Under the deck of a battery pallet wrapper hang two side plates that carry the cart's skirts. We need a piece that keeps them apart when a pallet truck bumps one side. Measure from the deck's underside and the centre line.

- Side plates: 8 mm mild steel, inner faces 346 mm either side of centre, hanging 188 mm down.
- Bump: allow 1 kN inward, 161 mm below the deck.
- A tension spring, 40 mm across, runs lengthwise through this place. Its axis is 32 mm below the deck and wanders between 144 and 152 mm right of centre. It must never touch.
- The floor is 258 mm below the deck; keep at least 30 mm off it.

Dry indoor floors. 1,000 a year.

The bump should run straight across to the other side, so I fill the gap with one upright plate. It is 692 mm long, between the inner faces, and 8 mm thick like the side plates, so the welds at its ends join equal sections. S235 welds readily, and a laser cuts the whole outline with no bending or drilling.

The plate starts at the deck, where it can be welded along its top edge, and reaches 218 mm down. That leaves 40 mm over the floor and puts the line of the bump well inside the plate.

The spring needs a way through. I cut a notch from the top edge, 90 mm wide and 63 mm deep, centred 150 mm right of centre. It leaves 19 mm or more at the spring's sides and 11 mm below it. Below the notch 155 mm of plate remains, and 1 kN there gives less than 2 MPa.

The model, in CadQuery:

```python
"""Cross plate, drawn lying flat: x runs to the cart's left from the centre line, y up from the floor. The deck's underside is at y = 258."""

import cadquery as cq

DECK_Z = 258
FRAME_T = 8
SKIRT_HALF = 362
CROSS_Z = 40
CROSS_NOTCH = (-195, -105, 195)

half, (y0, y1, z) = SKIRT_HALF - 2 * FRAME_T, CROSS_NOTCH
plate = (
    cq.Workplane("XY")
    .polyline([(-half, CROSS_Z), (half, CROSS_Z), (half, DECK_Z), (y1, DECK_Z), (y1, z), (y0, z), (y0, DECK_Z), (-half, DECK_Z)])
    .close()
    .extrude(FRAME_T)
)

result = plate
```
